Please design the upright wall that stands on each side of a tow tractor's steered drive wheel and ties the frame to the bed above it. Coordinates are y rearward from the nose and z up from the floor.

It is welded between a front wall ending at y 150 and a bulkhead starting at y 580. A rail 18 mm thick is welded on top, with its upper face at z 495. The inner face lies 240 mm from the centreline; the steered unit sweeps a radius of 200 mm about y 370. Take 3 kN upward, spread along the rail: the wheel holds the bed up, and the frame hangs from it.

An M12 × 1 proximity switch screws through at y 398, z 443, square to the wall. Outside the wall is a bumper hinge, whose two screws at y 310, z 125 and 170 are tightened from the wheel's side with a straight driver. Keep at least 70 mm above the floor. 240 a year.

A flat plate does this job, so I laser-cut it from 10 mm S235 and tap the switch's hole before welding. It fills the bay from y 150 to 580 and from z 75 to 477, where the rail rests.

A window of 300 × 240 mm, centred on the steering axis at z 270, takes out metal that carries little. It also lets a driver reach the hinge's upper screw. The lower screw lies under the window, so it gets its own 20 mm hole.

The strip above the window is 87 mm deep. Even with all 3 kN at the middle of its 300 mm span and free ends, it sees 225 Nm, or 18 MPa. The switch's hole lies close to mid-height of that strip, where bending stress is low. The two uprights, 70 and 60 mm wide, carry 3,000 / (130 × 10) = 2.3 MPa. Corners of 50 mm radius ease the load round the window.

The model, in build123d:

```python
"""Cheek, drawn flat: x runs rearward from the nose, y up from the floor, and z through the plate."""

from build123d import *

HINGE_Y = 310
LEAF_SCREWS = (125, 170)
PLATE_T = 10
SILL_Z = 75
WALL_Y = 140  # front face of the front wall
BULKHEAD_Y = 580
THICK_T = 20
BED_Z = 495
STEER_Y = 370
FACING = 2  # taken off a seat
BED_RAIL_T = THICK_T - FACING
KEY_HOLE = 20
TABLE_Z = 434
RING_Z = TABLE_Z + THICK_T - FACING
LIMIT_Y = 28
DOWN = (Align.CENTER, Align.CENTER, Align.MAX)


def outline(corners, plane=Plane.XY):
    """A face through corners (u, v) or (u, v, radius)."""
    turn = sum(a[0] * b[1] - b[0] * a[1] for a, b in zip(corners, [*corners[1:], corners[0]]))
    with BuildSketch() as sketch:
        Polygon(*[tuple(c[:2]) for c in corners][::1 if turn > 0 else -1], align=None)
        for c in corners:
            if len(c) > 2 and c[2]:
                fillet(sketch.vertices().sort_by_distance((c[0], c[1], 0))[0], c[2])
    return plane * sketch.face()


def holes(places, d, plane=Plane.XY, depth=None):
    """Plain holes: right through, or to a depth below the plane."""
    with Locations(plane), Locations(*places):
        Cylinder(d / 2, depth or 3000, align=DOWN if depth else Align.CENTER, mode=Mode.SUBTRACT)


DOG_Z = (TABLE_Z + RING_Z) / 2

front = WALL_Y + PLATE_T
with BuildPart() as cheek:
    extrude(outline([(front, SILL_Z), (BULKHEAD_Y, SILL_Z), (BULKHEAD_Y, BED_Z - BED_RAIL_T), (front, BED_Z - BED_RAIL_T)]), PLATE_T)
    with BuildSketch(), Locations((STEER_Y, 270)):
        RectangleRounded(300, 240, 50)
    extrude(amount=PLATE_T, mode=Mode.SUBTRACT)
    holes([(STEER_Y + LIMIT_Y, DOG_Z)], 12)
    holes([(HINGE_Y, LEAF_SCREWS[0])], KEY_HOLE)  # a straight driver reaches the hinge's lower screw through this, and the upper one through the window

result = cheek.part
```
